Lifting rails on a factory robot pass close under a rack when it drives in, and each rail end needs a closed, blunt tip that slides off whatever it touches. The rail is a channel of 3 mm steel, open below, 120 mm wide and 69 mm high, with 6 mm outer radii at its top edges. Two M5 x 12 button screws come down through its web, 14 mm from the end and 60 mm apart. A 3 mm rubber facing is glued to the tip's front. Behind one of the rails a flag rod stands 68 mm beyond the channel's end. Racks rest on the rail, not on the tip, but a person may press down on the tip with 300 N. Yearly need: 240.

The tip has to close the channel, carry threads and have slopes on all sides. Folded sheet would need welded corners and nuts, so I mill it from solid 6061 in three set-ups, from the front, the back and the top; 240 a year don't justify a casting pattern.

The body takes the channel's outline, 120 x 69 mm with 6 mm top radii, and is 25 mm long. All sides slope at 45 degrees to a front face of 100 x 54 mm with cut corners, which leaves a flat for the rubber. With it the nose ends 40 mm short of the flag rod.

A tongue 100 mm wide, 30 mm high and 25 mm long reaches under the web. Pressed down with 300 N, the tip pivots on the tongue's heel: 300 × 50/11 = 1.4 kN at most, shared by two M5 screws with 9 mm of thread each. The threads are 14 mm deep, so the screws don't bottom.

The part in CadQuery (millimetres):

```python
"""Rail nose. The bevelled end of a rail; its tongue is screwed under the channel's web.

Y is up and Z points out of the rail; the origin lies at the channel's end, in the middle of its width and height.
"""

from math import radians, sqrt, tan
import cadquery as cq

rail_w = 120
rail_t = 3
rail_y = 612
rail_z0 = 489
rail_z1 = 558
nose_l, nose_face, nose_tongue = 25, (100, 54, 16), (100, 30, 25)
nose_screws = [(u, rail_y - 14) for u in (-30, 30)]
PITCH = {3: 0.5, 4: 0.7, 5: 0.8, 6: 1, 8: 1.25, 10: 1.5, 12: 1.75}
ROOT2 = sqrt(2)


def octagon(x, y, cut):
    return [(x - cut, -y), (x, cut - y), (x, y - cut), (x - cut, y), (cut - x, y), (-x, y - cut), (-x, cut - y), (cut - x, -y)]


def tapped(d, depth):
    """A blind thread down from the origin along -Y, drilled three pitches deeper."""
    core, drilled = (d - PITCH[d]) / 2, depth + 3 * PITCH[d]
    tip = drilled + core * tan(radians(31))
    return (
        cq.Workplane("XY")
        .polyline([(0, 0), (d / 2, 0), (d / 2, -depth), (core, -depth), (core, -drilled), (0, -tip)])
        .close()
        .revolve(360, (0, 0, 0), (0, 1, 0))
    )


nose_h = rail_z1 - rail_z0
tongue_top = nose_h / 2 - rail_t


def nose_octagon(grow):
    w, h, cut = nose_face
    return octagon(w / 2 + grow, h / 2 + grow, cut + grow * (2 - ROOT2))


w, h, length = nose_tongue

bevel = (
    cq.Workplane("XY")
    .polyline(nose_octagon(nose_l))
    .close()
    .workplane(offset=nose_l)
    .polyline(nose_octagon(0))
    .close()
    .loft(ruled=True)
)
nose = (
    cq.Workplane("XY")
    .box(rail_w, nose_h, nose_l, centered=(True, True, False))
    .edges("|Z and >Y")
    .fillet(2 * rail_t)
)
tongue = (
    cq.Workplane("XY")
    .box(w, h, length)
    .edges("|Z")
    .fillet(4)
    .translate((0, tongue_top - h / 2, -length / 2))
)

part = bevel.intersect(nose).union(tongue)
for u, v in nose_screws:
    part = part.cut(tapped(5, 14).translate((u, tongue_top, v - rail_y)))

result = part
```
